A painted vanity stands on decorative corner feet. This board is the front half of the left one.

- Datum: the outer corner at the foot's underside; x right along the front, y back, z up.
- A base moulding rests on it at z = 91.
- A second board of equal thickness runs back from the same corner at 90 degrees. The joint shows from the front and the side.
- Floor pads, 19 mm across and 3 mm thick, go underneath, each with one 3 x 20 screw.
- Load: up to 1,500 N at this corner, which the front board must be able to take alone.
- The middle of the vanity's front stays open, so the foot may reach x = 450 at most.
- Wet floors.
- 2,000 a year.

The corner is seen from two sides, so the board is mitred at 45 degrees and shows no end grain. Maple 22 mm thick gives a 19 mm pad 1.5 mm of wood on either side.

Two pads, 45 and 125 mm from the corner, share the load. Alone they press on the wood with 1,500 / (2 x 284) = 2.6 MPa, which maple takes across its grain. They also hold the board 3 mm above a wet floor.

The underside is flat for 175 mm, then rises in an ogee to 55 mm and curves up to the top edge at x = 365. The one hollow curve, in the ogee, has a radius of about 79 mm, easy for a router cutter.

Two 8 mm dowels enter the top edge, at 45 and 250 mm. The second is above the scroll, where at least 28 mm of wood remains below its 19 mm hole.

CAD program (OpenSCAD, mm):

```openscad
// Left front foot.

$fn = 96;

FOOT_H = 91;
FOOT_T = 22;
DOWEL = 8;
IN_END = 18;
LONG_DOWELS = [45, 250];
GLIDE_SCREW = [3, 20];
PILOT = [[3, 2], [3.5, 2.5], [4, 2.8]];
SCROLL_H = 55;
FRONT_SCROLL = [175, 295, 310, 365];
GLIDE_GRIP = 2.2;
FRONT_GLIDES = [45, 125];

ARC_STEPS = 40;
eps = 0.01;

// Points of an arc that leaves p level and ends at q.
function level_arc(p, q) =
    let (
        d = q - p,
        r = (d * d) / (2 * d[1]),
        sweep = 2 * atan(d[1] / d[0])
    )
    [for (i = [0 : ARC_STEPS])
        let (a = sweep * i / ARC_STEPS)
        p + r * [sin(a), 1 - cos(a)]];

// Dowel holes down from the top face.
module dowel_holes(points, depth) {
    for (p = points)
        translate([p[0], p[1], FOOT_H - depth - 1])
            cylinder(d = DOWEL, h = depth + 1 + eps);
}

// For a wood screw that has passed through grip.
module pilot_holes(points, screw, grip) {
    for (p = points)
        translate([p[0], p[1], -eps])
            cylinder(d = lookup(screw[0], PILOT), h = screw[1] - grip + eps);
}

module profile(scroll) {
    toe = scroll[0];
    knee = scroll[1];
    heel = scroll[2];
    tip = scroll[3];

    // The upper half of the S-curve is the lower half turned end for end.
    lower = level_arc([toe, 0], [(toe + knee) / 2, SCROLL_H / 2]);
    upper = [for (i = [ARC_STEPS - 1 : -1 : 0]) [toe + knee, SCROLL_H] - lower[i]];

    polygon(concat(
        [[0, 0]],
        lower,
        upper,
        level_arc([heel, SCROLL_H], [tip, FOOT_H]),
        [[0, FOOT_H]]
    ));
}

module mitre() {
    translate([0, 0, -eps])
        linear_extrude(FOOT_H + 2 * eps)
            polygon([
                [-eps, -eps],
                [FOOT_T + eps, FOOT_T + eps],
                [-eps, FOOT_T + eps]
            ]);
}

module foot(scroll, dowels, glides) {
    difference() {
        translate([0, FOOT_T, 0])
            rotate([90, 0, 0])
                linear_extrude(FOOT_T)
                    profile(scroll);
        mitre();
        dowel_holes([for (u = dowels) [u, FOOT_T / 2]], IN_END);
        pilot_holes([for (u = glides) [u, FOOT_T / 2]], GLIDE_SCREW, GLIDE_GRIP);
    }
}

foot(FRONT_SCROLL, LONG_DOWELS, FRONT_GLIDES);
```
